Under the rover's deck, something must carry the camera mast and pass its load to the body's two top rails. One a year.

Datum: mast axis, at the deck's underside; x across, y aft.
- Rails: inner faces at x = ±247, drilled for M6 screws at y = −37, −2 and 53, 10 mm down.
- Mast foot: six M8 screws from above on a 140 mm circle, the first on the x axis.
- Mast cables come down on the axis through a 26 mm port. Sensor leads rise through a 22 mm port at (150, 28).
- An antenna with an M6 stud stands at (240, −17).

The front bulkhead's face is at y = −77. Behind, there is room to y = 100, and 40 mm downward. The mast's 12 kg head sits 620 mm up; allow 3 g in any direction, about 220 N·m.

The mast's moment has to reach both rails, so I span them with one flat plate, 494 × 150 × 20 mm, its front edge against the bulkhead. It is cut by laser from 6061-T6, then drilled and tapped. At 20 mm thick it takes M6 threads 16 deep in its ends, three a side, and gives the mast's M8 screws their full thread without nuts.

Two windows of 120 × 100 mm take out weight, and one of them lets the sensor leads through. They leave strips 25 mm wide front and back. When the mast pitches, each end takes 110 N·m, as 880 N up on one strip and down on the other. Over the window's length that bends a strip with 53 N·m, or 32 MPa.

A 28 mm hole on the axis clears the cable port, and the antenna's thread sits in the solid end beyond the window.

CAD program (OpenSCAD, mm):

```openscad
/*
Mast bearer. Its origin, in the middle of its top, lies 2 mm ahead of the mast axis.

NOSE_Y, FRAME_FRONT, MAST_Y, MAST_BEARER_Y and the y of WHIP_AT are counted from a line 47 mm ahead of that axis.
*/

$fn = 96;
eps = 0.01;

SIDES = [1, -1];
PITCH = [[2, 0.4], [3, 0.5], [4, 0.7], [5, 0.8], [6, 1.0], [8, 1.25]];  // metric coarse threads
BODY_W = 540;
NOSE_Y = -60;
PAYLOAD_T = 10;
BULKHEAD_T = 20;
SKIN = 3;
FRAME_X = BODY_W / 2 - SKIN;
FRAME_FRONT = NOSE_Y + PAYLOAD_T + BULKHEAD_T;
RAIL_W = 20;
BAR_T = 20;
MAST_Y = 47;
MAST_BEARER_W = 150;
MAST_BEARER_ENDS = [-35, 0, 55];
MAST_BEARER_Y = FRAME_FRONT + MAST_BEARER_W / 2;
WHIP_AT = [240, 30];
MAST_FOOT_PCD = 140;

function ring_of(pcd, n, start = 0) =
    [for (k = [0 : n - 1]) pcd / 2 * [cos(start + 360 * k / n), sin(start + 360 * k / n)]];

BAR_L = 2 * (FRAME_X - RAIL_W);
MAST_SCREWS = [for (p = ring_of(MAST_FOOT_PCD, 6)) [p.x, MAST_Y + p.y]];

module pad(w, h, r) {
    offset(r = r)
        square([w - 2 * r, h - 2 * r], center = true);
}

module drill(d, depth) {
    translate([0, 0, -depth - eps])
        cylinder(d = d, h = depth + 2 * eps);
}

module tap(m, depth, through = false) {
    pitch = lookup(m, PITCH);
    core = round(10 * (m - pitch + 0.01)) / 10;
    bottom = depth + 2.5 * pitch;
    if (through)
        drill(m, depth);
    else
        rotate_extrude()
            polygon([
                [0, eps],
                [m / 2, eps],
                [m / 2, -depth],
                [core / 2, -depth],
                [core / 2, -bottom],
                [0, -bottom - 0.3 * core]
            ]);
}

// A flat bar between two rails, origin in the middle of its top.
module cross_bar(width, ends) {
    difference() {
        translate([-BAR_L / 2, -width / 2, -BAR_T])
            cube([BAR_L, width, BAR_T]);
        for (s = SIDES, y = ends)
            translate([s * BAR_L / 2, y, -BAR_T / 2])
                rotate([0, s * 90, 0])
                    tap(6, 16);
    }
}

difference() {
    cross_bar(MAST_BEARER_W, MAST_BEARER_ENDS);
    for (s = SIDES)
        translate([s * 155, 0, -BAR_T - eps])
            linear_extrude(BAR_T + 2 * eps)
                pad(120, 100, 15);
    for (p = MAST_SCREWS)
        translate([p.x, p.y - MAST_BEARER_Y, 0])
            tap(8, BAR_T, through = true);
    translate([WHIP_AT.x, WHIP_AT.y - MAST_BEARER_Y, 0])
        tap(6, BAR_T, through = true);
    translate([0, MAST_Y - MAST_BEARER_Y, 0])
        drill(28, BAR_T);
}
```
